Each rear caster of a hydraulic floor jack needs a fork to hold its wheel. Heights are from the floor; the other datum is the upright swivel axis.

- Wheel: 38 mm diameter, 19 mm wide, centred 11 mm behind the axis and 19 mm high. It turns on an 8 mm rivet that is set in the fork.
- On top, a steel bearing race, 36 mm outside and 14.2 mm bore, is welded on with its underside at 42.5 mm. Its balls run on a 29 mm circle.
- Right under the race sits the fixed head of the swivel stem, 18 mm in diameter, from 39.7 to 42.2 mm. The fork turns round it without touching.
- Load: 4.4 kN up through the rivet.
- The nearest fixed part is 28 mm from the axis.
- Wet concrete and grit.
- 100,000 a year.

A channel folded from 3 mm S355 does the job: two cheeks for the rivet and a back for the race. It is 20 mm wide inside, which leaves the wheel 0.5 mm on each side between the cheeks. The back's underside is at 39.5 mm, 1.5 mm over the wheel. The bends are in the wheel's way, though: they curve inward from 36.5 mm up, and at the wheel's top, at 38 mm, they leave square edges only 0.1 mm on each side. Such a wheel would rub there as soon as it drifts sideways. The wheel's designer is therefore asked for a 2 mm chamfer at 45° on both edges. The wheel's flat sides then end at 36 mm, below the bends, and it has its full 0.5 mm on each side.

The stem's head has to lie within the thickness of the back, so the back has a 19 mm hole. The flat between the bends is only 14 mm wide, so this hole runs into both bends and is drilled after folding. The cheeks stand 10 to 13 mm from the axis, almost under the ball circle, and take the load straight up from there.

Each cheek narrows to an ear of 11 mm radius round an 8.3 mm hole. The rivet presses on it with 2,200/(8 × 3) = 92 MPa. The ears end 8 mm above the floor, and the turning fork stays within 26 mm of the axis. The rest is made in a progressive die, and the fork is zinc plated together with its race.

The part in CadQuery (millimetres):

```python
"""Caster fork."""

from math import acos, atan2, cos, degrees, dist, radians, sin
import cadquery as cq

EASY = 0.3  # on each fit with a sintered or bent piece
LEDGE_T = 7
LEDGE_TOP = 54
ROLLER_D = 38
TRAIL = 11
FORK_T, FORK_IN, FORK_L, FORK_EAR = 3, 20, 32, 11
RACE_T = 3
TRACK_DEEP = 1.25
BALL_D = 4
STEM_HEAD = (18, 2.5)
RIVET_D = 8


def polar(origin, length, angle):
    return origin[0] + length * cos(radians(angle)), origin[1] + length * sin(radians(angle))


BALL_Z = LEDGE_TOP - LEDGE_T + TRACK_DEEP - BALL_D / 2
FORK_TOP = BALL_Z - BALL_D / 2 + TRACK_DEEP - RACE_T


def tangent_point(centre, radius, point, side):
    """Where the line from a point touches a round eye, on the side +1 or -1."""
    towards = degrees(atan2(point[1] - centre[1], point[0] - centre[0]))
    return polar(centre, radius, towards + side * degrees(acos(radius / dist(centre, point))))


def fork_legs():
    """Two cheeks with their rivet holes."""
    top = FORK_TOP - 2 * FORK_T
    eye = (TRAIL, ROLLER_D / 2)
    left, right = (-FORK_L / 2, top), (FORK_L / 2, top)
    return (
        cq.Workplane("XZ")
        .workplane(offset=FORK_IN / 2)
        .moveTo(*left)
        .lineTo(*tangent_point(eye, FORK_EAR, left, 1))
        .threePointArc(polar(eye, FORK_EAR, -90), tangent_point(eye, FORK_EAR, right, -1))
        .lineTo(*right)
        .close()
        .moveTo(*eye)
        .circle((RIVET_D + EASY) / 2)
        .extrude(FORK_T)
        .mirror("XZ", union=True)
    )


def channel(width, top, t, front, rear):
    """The back of a channel and its two bends, with an inner radius of t."""
    low = top - 2 * t
    bend = width / 2 - 2 * t
    return (
        cq.Workplane("YZ")
        .workplane(offset=front)
        .moveTo(-width / 2, low)
        .threePointArc(polar((-bend, low), 2 * t, 135), (-bend, top))
        .lineTo(bend, top)
        .threePointArc(polar((bend, low), 2 * t, 45), (width / 2, low))
        .lineTo(width / 2 - t, low)
        .threePointArc(polar((bend, low), t, 45), (bend, top - t))
        .lineTo(-bend, top - t)
        .threePointArc(polar((-bend, low), t, 135), (-width / 2 + t, low))
        .close()
        .extrude(rear - front)
    )


FORK_BORE = STEM_HEAD[0] + 1  # the stem's head lies in the fork's back

fork = channel(FORK_IN + 2 * FORK_T, FORK_TOP, FORK_T, -FORK_L / 2, FORK_L / 2).union(fork_legs())
bore = (
    cq.Workplane("XY", origin=(0, 0, FORK_TOP))
    .circle(FORK_BORE / 2)
    .extrude(-2 * FORK_T)
)

result = fork.cut(bore)
```
